Body of a 45 mm vacuum rotation stage; 300 a year, baked at 80 C. Datum: mounting face and axis; angles from +x.

- Machine: four M2 on a 40 square, 3 mm heads, from above.
- Housing at z 13.5: 45 square, corners 26 from the axis. M1.6 screws at (±20.5, ±12) and (±12, ±20.5), 3.4 deep; 2.5 x 10 dowels at radius 22.5, 45 and 225 deg, 5 proud.
- Board, 34 across, z 2.5: M1.6 at radius 14.3; 15, 215, 285 deg.
- Motor, toward 135 deg: feet at z 5.7, 15 out, ±12 across, screwed from below, sliding 0.55 out and 0.15 in. Heat strap: M1.6 at z 2.5, 17.5 out, ±7.3. Spring screw M6 x 0.5 at z 9.7, head 26 out, 59 N.
- Cable, +y face: 4 mm collar at x 5.6, z 4.7; clamp 9.4 wide above, screws from below at y 20.1, 6.6 apart.
- 5 mm beam; shield the scale at z 6.8 from it.
- Payload 20 N.

Nearly every neighbour sits in a pocket open to the top, so I mill the base from 6061 plate, turn it over for the underside, and cross-drill the corner in a jig. Aluminium keeps it light and leads the motor's heat away.

A 35 mm well leaves 5 mm of wall at the sides for the housing to stand on. Its deep corners have a 2.1 mm radius, so a 4 mm cutter reaches the floor at 1.5. The motor's ledges stay at 5.7. The holes under its feet are 2.3 wide, which gives M1.6 screws their 0.7 of slide.

The corner wall is 4.7 thick for the spring screw's thread. A tube with a 6 mm bore and 0.8 wall rises to 6.5, just under the scale, and shuts off stray light.

Low ears carry the M2 heads outside the body, with 3 mm of metal under each. The underside stands on a diagonal cross; the 0.2 relief between its arms vents the screw holes that open there. The dowel holes end under the arms, where the machine's face alone would close them, and each would hold 36 mm³ of air under its pin, to seep into the vacuum. So each has a groove in the underside, 1 wide and 0.2 deep, through the hole and right across the 6 mm arm to the relief on both sides.

The model, in CadQuery:

```python
"""Base."""

import cadquery as cq
from math import atan2, cos, degrees, hypot, radians, sin

SIDE = 45
APERTURE = 6
EAR_H = 5.5
EAR_R = 2
ACROSS_CORNERS = 52
CORNER_R = 3
SEAM_Z = 13.5
EDGE = 0.5  # chamfer on the outer edges
SEAM_EDGE = 0.1
LEAD_IN = 0.3
MOUNT_SQUARE = 40
MOUNT_HOLE = 2.2  # M2 clearance, ISO 273 fine
MOUNT_BORE = 3.3
MOUNT_BORE_DEPTH = 2.5
HOUSING_SCREW_AT = (20.5, 12)  # across and along a side
DOWEL_R = 22.5
DOWEL_ANGLES = (45, 225)
FOOT_ARM = 6  # width of the cross that the base stands on
GROOVE_W = 1  # across the arms, at the dowel holes
M16, M16_PITCH, M16_CLEAR = 1.6, 0.35, 1.8
PAN_HEAD_D = 3.2
THREAD_DEPTH = 4.2  # blind M1.6 threads
DRILL_DEPTH = 5.4  # their core holes
PIN_PRESS = 2.48
DOWEL_L, DOWEL_PROUD = 10, 5  # they guide the housing before scale and ring come down to the legs
DOWEL_SEAT = DOWEL_L - DOWEL_PROUD + 1
PIN_DRILL = 2.3
RELIEF = 0.2  # the four sectors lie this far under the land
LAND_SQUARE = 15
LAND_R = 2.5
RING_OD = 27
RING_Z = 8
SCALE_T = 1
SCALE_TOP = RING_Z - 0.2
SCALE_Z = SCALE_TOP - SCALE_T
MOTOR_ANGLE = 135
DRIVE_Z = 9.7  # middle of legs, spring and preload screw
LEG_L = 3
LEG_TIP = RING_OD / 2 + 0.5
BRIDGE_T = 1
SEAT_X = LEG_TIP + LEG_L + BRIDGE_T
SEAT_T = 2
HOLDER_Z = 5.7
FOOT_R, FOOT_X, FOOT_Y = 1.8, 15, 12
FOOT_PARK, FOOT_PLAY = 0.55, 0.15  # the feet slide so far back, to clear the ring as it comes down, and so far forward
FOOT_HOLE_X = FOOT_X + (FOOT_PARK - FOOT_PLAY) / 2
FOOT_HOLE, FOOT_HEAD_BORE, FOOT_HEAD_DEPTH = M16 + FOOT_PARK + FOOT_PLAY, PAN_HEAD_D + FOOT_PARK + FOOT_PLAY, 1.7
STRAP_X = 19.2
STRAP_LUG_L = 3.4
STRAP_SCREW_Y = 7.3
SPRING_X = SEAT_X + SEAT_T
PRELOAD_D = 6
FLOOR_Z = 1.5
WELL_D = 35
WELL_R = 2.1  # corners of the deep pockets
TUBE_D, TUBE_TOP = 7.6, SCALE_Z - 0.3  # keeps light from the aperture off the scale
LEDGE_X = 11.6  # the ledges for the motor's feet begin here
TRAP_W, TRAP_X = 20, 21.3  # between the ledges: takes the motor, its leads, its strap and the wear dust
POCKET_W = 2 * FOOT_R + 1  # round the feet
LUG_D, LUG_AT, LUG_ANGLES = 4, 14.3, (15, 215, 285)
BOARD_Z = 2.5
BOARD_T = 0.8
BOARD_TOP = BOARD_Z + BOARD_T
SH_AXIS = 1.4
CABLE_D = 2.6
CABLE_X, CABLE_Z = 5.6, BOARD_TOP + SH_AXIS
SLOT_W, BAY_W, BAY_Y = 9.6, 11.2, 17.8
CABLE_SQUEEZE = 0.4  # on braid and wires together: a tenth of the cable's section
CLAMP_Z = CABLE_Z + CABLE_D / 2 - CABLE_SQUEEZE
SLOT_Z = CLAMP_Z - 0.2  # the clamp stands clear of the slot's floor, so that its screws' whole force bears on cable and collar
CLAMP_SCREW_SPAN, CLAMP_SCREW_Y = 6.6, 20.1
CLAMP_HEAD_BORE, CLAMP_HEAD_DEPTH = 3.4, 2.4
NECK_D = 4


def polar(r, angle):
    return (r * cos(radians(angle)), r * sin(radians(angle)))


def turned(x, y, angle):
    return (x * cos(radians(angle)) - y * sin(radians(angle)), x * sin(radians(angle)) + y * cos(radians(angle)))


QUARTERS = (0, 90, 180, 270)
MOUNT_HOLES = [turned(MOUNT_SQUARE / 2, MOUNT_SQUARE / 2, a) for a in QUARTERS]
HOUSING_HOLES = [turned(HOUSING_SCREW_AT[0], s * HOUSING_SCREW_AT[1], a) for a in QUARTERS for s in (-1, 1)]
DOWEL_HOLES = [polar(DOWEL_R, a) for a in DOWEL_ANGLES]
BOARD_HOLES = [polar(LUG_AT, a) for a in LUG_ANGLES]
HOLDER_HOLES = [turned(FOOT_HOLE_X, s * FOOT_Y, MOTOR_ANGLE) for s in (-1, 1)]
STRAP_LUG_HOLES = [(STRAP_X - STRAP_LUG_L / 2, s * STRAP_SCREW_Y) for s in (-1, 1)]
STRAP_HOLES = [turned(*p, MOTOR_ANGLE) for p in STRAP_LUG_HOLES]
CLAMP_HOLES = [(CABLE_X + s * CLAMP_SCREW_SPAN / 2, CLAMP_SCREW_Y) for s in (-1, 1)]
FROM_X = (False, True, False)
STANDING = (True, True, False)


def placed(tool, z, angle=0):
    """The tool raised to height z and turned about the axis."""
    return tool.rotate((0, 0, 0), (0, 0, 1), angle).translate((0, 0, z))


def foot():
    return cq.Workplane().box(SIDE, SIDE, EAR_H, centered=STANDING).edges("|Z").fillet(EAR_R)


def body():
    across = cq.Workplane().box(ACROSS_CORNERS, ACROSS_CORNERS, SEAM_Z, centered=STANDING)
    return (
        cq.Workplane()
        .box(SIDE, SIDE, SEAM_Z, centered=STANDING)
        .intersect(placed(across, 0, 45))
        .edges("|Z")
        .fillet(CORNER_R)
    )


def foot_sector():
    """One relieved sector, on +x, running out over the edge."""
    root = LAND_SQUARE / 2 - FOOT_ARM * cos(radians(45))
    flank = polar(SIDE / 1.5, 45)
    near, far = LAND_SQUARE / 2, LAND_SQUARE / 2 + flank[0]
    return (
        cq.Workplane()
        .polyline([(near, -root), (far, -root - flank[1]), (far, root + flank[1]), (near, root)])
        .close()
        .extrude(RELIEF)
        .edges("|Z")
        .edges("<X")
        .fillet(LAND_R)
    )


def well(lug_angles=()):
    """The round well, flat where the motor's ledges stand in it, less any lugs; motor on +x."""
    ledges = cq.Workplane().box(WELL_D, WELL_D, SEAM_Z, centered=FROM_X).translate((LEDGE_X, 0, 0))
    pocket = cq.Workplane().circle(WELL_D / 2).extrude(SEAM_Z).cut(ledges)
    for angle in lug_angles:
        lug = cq.Workplane().center(LUG_AT + LUG_D, 0).slot2D(3 * LUG_D, LUG_D).extrude(SEAM_Z)
        pocket = pocket.cut(placed(lug, 0, angle - MOTOR_ANGLE))
    # the corners all lie on the well's circle
    return (
        pocket.edges("|Z")
        .filter(lambda e: hypot(e.Center().x, e.Center().y) > WELL_D / 2 - 0.01)
        .fillet(WELL_R)
    )


def trap():
    return (
        cq.Workplane()
        .box(TRAP_X - TUBE_D, TRAP_W, SEAM_Z, centered=FROM_X)
        .edges("|Z")
        .fillet(WELL_R)
        .translate((TUBE_D, 0, 0))
    )


def bay():
    """Room for the wires between the cable's plug and its collar."""
    return (
        cq.Workplane()
        .box(BAY_W, SLOT_W, SEAM_Z, centered=STANDING)
        .edges("|Z")
        .fillet(WELL_R)
        .translate((CABLE_X, BAY_Y - SLOT_W / 2, 0))
    )


def slot():
    return cq.Workplane().box(SLOT_W, 2 * SLOT_W, SEAM_Z, centered=STANDING).translate((CABLE_X, SIDE / 2, 0))


def motor_pocket():
    """Room for the holder's feet; motor on +x."""
    pocket = (
        cq.Workplane()
        .center(FOOT_HOLE_X, 0)
        .slot2D(2 * FOOT_Y + POCKET_W, POCKET_W, 90)
        .extrude(SEAM_Z)
    )
    for y in (-FOOT_Y, FOOT_Y):  # opened square to the well, to leave no feather edge
        opening = cq.Workplane().box(POCKET_W, POCKET_W, SEAM_Z, centered=FROM_X)
        opening = placed(opening, 0, degrees(atan2(-y, -FOOT_HOLE_X)))
        pocket = pocket.union(opening.translate((FOOT_HOLE_X, y, 0)))
    return pocket


base = foot().union(body())
base = base.faces("<Z").edges().chamfer(EDGE)
base = base.faces(">Z").edges().chamfer(SEAM_EDGE)

# pockets for board, leads and motor
for pocket, z, angle in (
    (well(LUG_ANGLES), FLOOR_Z, MOTOR_ANGLE),
    (well(), BOARD_Z, MOTOR_ANGLE),
    (trap(), BOARD_Z, MOTOR_ANGLE),
    (bay(), FLOOR_Z, 0),
    (slot(), SLOT_Z, 0),
    (motor_pocket(), HOLDER_Z, MOTOR_ANGLE),
    (cq.Workplane().circle(WELL_D / 2).extrude(SEAM_Z), HOLDER_Z, MOTOR_ANGLE),
):
    base = base.cut(placed(pocket, z, angle))

# light tube round the aperture
base = base.union(cq.Workplane(origin=(0, 0, FLOOR_Z)).circle(TUBE_D / 2).extrude(TUBE_TOP - FLOOR_Z))
base = base.cut(cq.Workplane().circle(APERTURE / 2).extrude(SEAM_Z))

# groove for the cable's collar
base = base.cut(
    cq.Workplane("XZ", origin=(CABLE_X, SIDE / 2, CABLE_Z))
    .moveTo(-NECK_D / 2, 0)
    .threePointArc((0, -NECK_D / 2), (NECK_D / 2, 0))
    .vLine(NECK_D)
    .hLine(-NECK_D)
    .close()
    .extrude(SIDE / 2 - BAY_Y)
)

# the underside stands on a cross, whose gaps vent the holes
for angle in QUARTERS:
    base = base.cut(placed(foot_sector(), 0, angle))

# the dowel holes open under its arms: a groove across the arm vents each to the gaps
for angle in DOWEL_ANGLES:
    groove = cq.Workplane().center(DOWEL_R, 0).rect(GROOVE_W, FOOT_ARM + 1).extrude(RELIEF)
    base = base.cut(placed(groove, 0, angle))

base = (
    base.copyWorkplane(cq.Workplane(origin=(0, 0, EAR_H)))
    .pushPoints(MOUNT_HOLES)
    .cboreHole(MOUNT_HOLE, MOUNT_BORE, MOUNT_BORE_DEPTH)
)
base = (
    base.copyWorkplane(cq.Workplane(origin=(0, 0, SEAM_Z)))
    .pushPoints(HOUSING_HOLES)
    .cboreHole(M16 - M16_PITCH, M16, THREAD_DEPTH, DRILL_DEPTH)
    .pushPoints(BOARD_HOLES + STRAP_HOLES)
    .hole(M16)
    .pushPoints(DOWEL_HOLES)
    .cskHole(PIN_PRESS, PIN_PRESS + 2 * LEAD_IN, 90, DOWEL_SEAT)
    .pushPoints(DOWEL_HOLES)  # drilled through, to vent by the grooves
    .hole(PIN_DRILL)
    .pushPoints(CLAMP_HOLES)
    .hole(M16_CLEAR)
)

# the screws of cable clamp and motor holder go in from below
for places, d, depth in (
    (CLAMP_HOLES, CLAMP_HEAD_BORE, CLAMP_HEAD_DEPTH),
    (HOLDER_HOLES, FOOT_HOLE, HOLDER_Z),
    (HOLDER_HOLES, FOOT_HEAD_BORE, FOOT_HEAD_DEPTH),
):
    base = base.cut(cq.Workplane().pushPoints(places).circle(d / 2).extrude(depth))

# thread of the preload screw, through the rear corner
preload = cq.Workplane("YZ", origin=(SPRING_X, 0, DRIVE_Z)).circle(PRELOAD_D / 2).extrude(ACROSS_CORNERS / 2)
base = base.cut(placed(preload, 0, MOTOR_ANGLE))

result = base
```
